Design the moving work table of a small engraver. The cutter covers 240 mm left to right and 180 mm front to back, and the work may be as large as that.

From the middle of the underside, four bearing blocks attach at 60 mm left and right and 45 mm front and back. A drive bracket attaches at the centre. Each uses two M6 screws, 41 mm apart left to right, which must be able to shift that way while the guides line up. The screws reach 8.4 mm into the table. Their nuts are 16 x 7.8 mm and 4.2 mm thick.

On top, M6 hexagon bolts (head 10 mm across flats, 4 mm high) hold the work anywhere along its length. The cutter's lowest point is 16 mm above the blocks. Load: 2 kg of work and 20 N from the cutter. 3,000 a year.

Bolts and screws that shift left to right want slots in that direction, so this is a length of extruded section: aluminium 6063-T6, 180 mm wide and sawn to 240. At 15 mm thick it stays 1 mm under the cutter's lowest point.

Three slots underneath, 45 mm apart, meet the blocks and the drive bracket. Four on top, at the same pitch, are shifted by half a pitch so that no slot lies over another. That leaves 3 mm of metal behind the deepest groove.

Each of these seven slots is 8.2 mm wide at its mouth, with lips 4 mm thick where nut and bolt head pull. Behind them it opens to 21.2 mm, which lets the 16 mm nut turn across. Its floor is at 9.3 mm, beyond the reach of the 8.4 mm screws. The section is about 1,500 mm², so the table weighs 1.0 kg. The two long edges carry small slots of their own.

CAD program (CadQuery, mm):

```python
"""Table, standing on its left end: x runs from front to back, y up and z to the right.

The origin is on the underside's centre line at that end, 120 mm left of the underside's middle.
"""

import cadquery as cq

TABLE_L = 240
TABLE_W = 180
TABLE_T = 15
TABLE_PITCH = 45
TABLE_LIP = 4
TABLE_SLOT = [(4.1, 0), (4.1, TABLE_LIP), (6.5, TABLE_LIP), (6.5, 2.2), (10.6, 2.2), (10.6, 5.2), (6, 9.3), (2.6, 9.3), (1.5, 12)]  # half width, depth
TABLE_EDGE_SLOT = [(3, 0), (3, 2), (5, 2), (5, 5), (3, 7.5), (1, 7.5), (0.5, 9)]
PROFILE_EDGE = 0.4


def both_sides(half):
    return [*half, *[(-u, v) for u, v in reversed(half)]]


def slot(half, x, y, angle):
    """A slot along the whole table, its mouth at x, y and its depth along y turned by angle."""
    return (
        cq.Workplane("XY")
        .polyline(both_sides(half))
        .close()
        .extrude(TABLE_L)
        .rotate((0, 0, 0), (0, 0, 1), angle)
        .translate((x, y, 0))
    )


table = cq.Workplane("XY").box(TABLE_W, TABLE_T, TABLE_L, centered=(True, False, False))

for i in (-1, 0, 1):
    table = table.cut(slot(TABLE_SLOT, i * TABLE_PITCH, 0, 0))
for i in (-1.5, -0.5, 0.5, 1.5):
    table = table.cut(slot(TABLE_SLOT, i * TABLE_PITCH, TABLE_T, 180))
for side in (1, -1):
    table = table.cut(slot(TABLE_EDGE_SLOT, side * TABLE_W / 2, TABLE_T / 2, side * 90))

table = (
    table.edges("|Z")
    .filter(
        lambda e: abs(e.Center().y - TABLE_T / 2) > TABLE_T / 2 - 1e-3
        or abs(e.Center().x) > TABLE_W / 2 - 1e-3
    )
    .fillet(PROFILE_EDGE)
)

result = table
```
